- Closes a gear housing from below and holds the lower taper roller bearing of a turning sleeve.
- Datum: the housing's underside, on the sleeve's axis.
- Housing: 80 H7 bore, four M8 threads on a 100 mm circle at 45°.
- Bearing cup: 68 mm outside, 14.5 mm wide. Its back lies 11 mm above the datum, with a 1 mm shim ring (60 x 68) behind it.
- Sleeve: 38 mm seal track ending 10 mm below the datum; shaft seal 38 x 52 x 7.
- Below is a base plate with a pocket 92 mm square, 11 mm deep, corner radius 10.5 mm. Under each of the four threads a 15 mm recess for the screw head reaches 20 mm below the datum. A 15 mm hole for draining runs down through the plate, 32 mm off the axis and midway between two screws.
- Load: 25 kN downwards from the bearing.
- Hot gear oil stands above; it must stay in and be drainable from below.
- The bore position sets the gear's centre distance.
- 300 a year.

Bearing position and oil tightness both hang on one spigot, so I turn the piece from C45 and cut the fits in one chucking. The spigot is 80 h6 and 26 mm long. Its 68 mm cup seat ends on a shoulder down to 62 mm, which takes 25,000 / 613 mm² = 41 MPa.

An O-ring groove with a 76 mm floor squeezes a 2.5 mm cord to 2 mm. The seal sits in a 52 mm bore behind a 46 mm lip.

The 10 mm flange starts as a 114 mm disc, which would not enter the pocket below. Cut to 90 mm square, it clears by 1 mm a side and keeps metal at the corners, where the four screws sit. Each screw carries 6.25 kN. An M8 x 1 drain, 32 mm off the axis, breaks into the chamber under the bearing.

The model, in CadQuery:

```python
"""Bottom cover, drawn upside down: z = 0 is the housing's underside, and +Z points down, away from the housing."""

from math import cos, radians, sin
import cadquery as cq

H6 = 0.01
BREAK = 0.5
LEAD_IN = 1
CLEAR = {6: 6.6, 8: 9}
PORT_PITCH = 1
TAPER_OD = 68
TAPER_W = 19
SEAL_OD = 52
PORT_TAP = 10
SHIM_T = 1
TAPER_Z = 19
BOX_H = 98
COLLAR_D, COVER_T, COLLAR_CIRCLE = 114, 10, 100
COVER_D, COVER_L, LIP_D, LIP_T, CHAMBER_D, CHAMBER_Z = 80, 26, 46, 5, 62, -3
ORING_D, ORING_Z, ORING_W = 76, -3, 3.3
BOTTOM_W, DRAIN_D, DRAIN_X, DRAIN_DEPTH = 90, 8, 32, 17  # the drain opens under the lower bearing
DIAGONALS = range(45, 360, 90)


def polar(r, angle):
    return r * cos(radians(angle)), r * sin(radians(angle))


BOTTOM_HOLES = [polar(COLLAR_CIRCLE / 2, a) for a in DIAGONALS]


def barrel(d, z0, z1):
    return cq.Workplane("XY", origin=(0, 0, z0)).circle(d / 2).extrude(z1 - z0)


def groove(d, floor, z, width):
    return cq.Workplane("XY", origin=(0, 0, z)).circle(d / 2 + 1).circle(floor / 2).extrude(width)


def port(d, depth):
    return barrel(d, -PORT_TAP, 0).union(barrel(d - PORT_PITCH, -depth, 0))


def rims(body, *circles):
    """The round edges given as (diameter, z)."""
    return body.edges("%CIRCLE").filter(
        lambda e: any(
            abs(2 * e.radius() - d) < 0.2 and (e.arcCenter() - cq.Vector(0, 0, z)).Length < 0.01
            for d, z in circles
        )
    )


def cover_blank():
    cover = (
        barrel(COLLAR_D, 0, COVER_T)
        .union(barrel(COVER_D - H6, -COVER_L, 0))  # h6 in H7: the spigots set the gear's centre distance
        .cut(barrel(LIP_D, 0, COVER_T))
        .cut(barrel(SEAL_OD, -COVER_L, COVER_T - LIP_T))
        .cut(barrel(CHAMBER_D, -COVER_L, CHAMBER_Z))
        .cut(barrel(TAPER_OD, -COVER_L, TAPER_Z + TAPER_W + SHIM_T - BOX_H / 2))
        .cut(groove(COVER_D, ORING_D, ORING_Z - ORING_W / 2, ORING_W))
    )
    cover = rims(cover, (COVER_D, -COVER_L), (TAPER_OD, -COVER_L)).chamfer(LEAD_IN)
    return rims(
        cover, (COLLAR_D, 0), (COLLAR_D, COVER_T), (LIP_D, COVER_T), (SEAL_OD, CHAMBER_Z)
    ).chamfer(BREAK)


result = (
    cover_blank()
    .intersect(cq.Workplane("XY").box(BOTTOM_W, BOTTOM_W, 2 * COVER_L))
    .cut(cq.Workplane("XY").pushPoints(BOTTOM_HOLES).circle(CLEAR[8] / 2).extrude(COVER_T))
    .cut(port(DRAIN_D, DRAIN_DEPTH).translate((DRAIN_X, 0, COVER_T)))
)
```
